- 6,000 a year, two for each floor-scrubbing robot
- Turns a row of blue LEDs into an even upright light strip in the robot's side panel
- Datum: the flat seat inside the side panel, 256 × 16, with a slot through its middle, 250 × 8 with round ends
- From the seat to the panel's outer face: 3.6
- LED board: 276 × 14, parallel to the seat and 9 behind it, with 18 LEDs facing out. It stays on the frame when the panel is pulled off.
- Fitted from inside; it must not be possible to push it in from outside by a light knock
- Wiped with detergent, and brushed by passing furniture

Single LEDs must not show, so the part is moulded in blue opal polycarbonate, which also stands knocks.

A bar of 249.6 × 7.7 mm fills the slot with 0.2 mm of play at each end and 0.15 mm at each side. It is 3.8 mm high, so it ends 0.2 mm proud of the panel. Its sides taper by 2° to leave the mould.

A 2 mm flange, 255 × 14 mm, lies on the seat. It overlaps the slot by 3 mm along the sides and 2.5 mm at the ends, which gives the glue its area and the gate a hidden place. It leaves 7 mm to the LED board, so the panel comes off without touching it.

The back is hollowed by a groove 4 mm wide. This leaves 2 mm of resin in front of the LEDs and side walls of about the same thickness, so the long bar cools evenly.

CAD program (CadQuery, mm):

```python
"""Light diffuser."""

import cadquery as cq

STRIP_L = 250
STRIP_W = 8

plate = (
    cq.Workplane("XY", origin=(0, 0, -2))
    .rect(STRIP_L + 5, STRIP_W + 6)
    .extrude(2)
    .edges("|Z")
    .fillet(3)
)

rib = cq.Workplane("XY").slot2D(STRIP_L - 0.4, STRIP_W - 0.3).extrude(3.8, taper=2)

cavity = (
    cq.Workplane("XY", origin=(0, 0, -2))
    .slot2D(STRIP_L - 4, STRIP_W - 4)
    .extrude(3.8, taper=2)
)

result = plate.union(rib).cut(cavity)
```
